- Closes the lower end of a corner post on a wheeled frame that carries a vacuum chamber, and holds that post's castor.
- Above it stands a square steel tube, 50.8 mm outside, with 3 mm walls and 4 mm outer corner radii. The joint is permanent, and the post has no other opening.
- Beside it, the frame's lower rails, of the same 50.8 mm tube, butt against the post with their undersides level with the foot's. They cover one side of a front foot and two adjoining sides of a rear one.
- Below it, on the tube's axis, comes a castor with an M12 x 16 mm stem and a shoulder 24 mm across. The wheel runs 25 mm off the stem's axis.
- The loaded frame may weigh 200 kg. On an uneven floor two diagonal castors carry it all: 200 × 9.81 / 2 = 981 N each, which puts 25 N m on the stem.
- Indoor use, rolled over door sills.
- 800 a year.

The foot has to turn an open tube end into a firm seat for a castor. It is a 50.8 mm square of 12.7 mm S235 plate, laser cut, tapped and welded to the post. S235 welds readily to the steel tube.

- **Outline:** it repeats the tube's, including the 4 mm corners, so the weld follows one even edge all round. The rails' ends would hide this seam, 12.7 mm up, on one or two sides. The foot is therefore welded on before the rails, and the bead ground flush where they butt.
- **Thickness:** 12.7 mm gives the M12 thread slightly more than one diameter of engagement. Tipping about the edge of the 24 mm shoulder, 25 N m pulls the stem with 25 / 0.012 = 2.1 kN. Over about π × 12 × 12.7 / 2 = 239 mm² of thread that is 9 MPa.
- **Through hole:** the 16 mm stem ends 3.3 mm inside the hollow post, so it cannot bottom before its shoulder seats. During welding the same hole lets hot air out of a post that is otherwise closed.

CAD program (FreeCAD, mm):

```python
"""Post foot."""

import FreeCAD as App
import Part
from FreeCAD import Vector

TUBE = 50.8
TUBE_R = 4
FOOT_T = 12.7


def make_post_foot():
    foot = Part.makeBox(TUBE, TUBE, FOOT_T, Vector(-TUBE / 2, -TUBE / 2, 0))
    corners = [e for e in foot.Edges if e.BoundBox.ZLength > FOOT_T / 2]
    foot = foot.makeFillet(TUBE_R, corners)
    return foot.cut(Part.makeCylinder(12 / 2, FOOT_T))


result = make_post_foot()
Part.show(result)
```
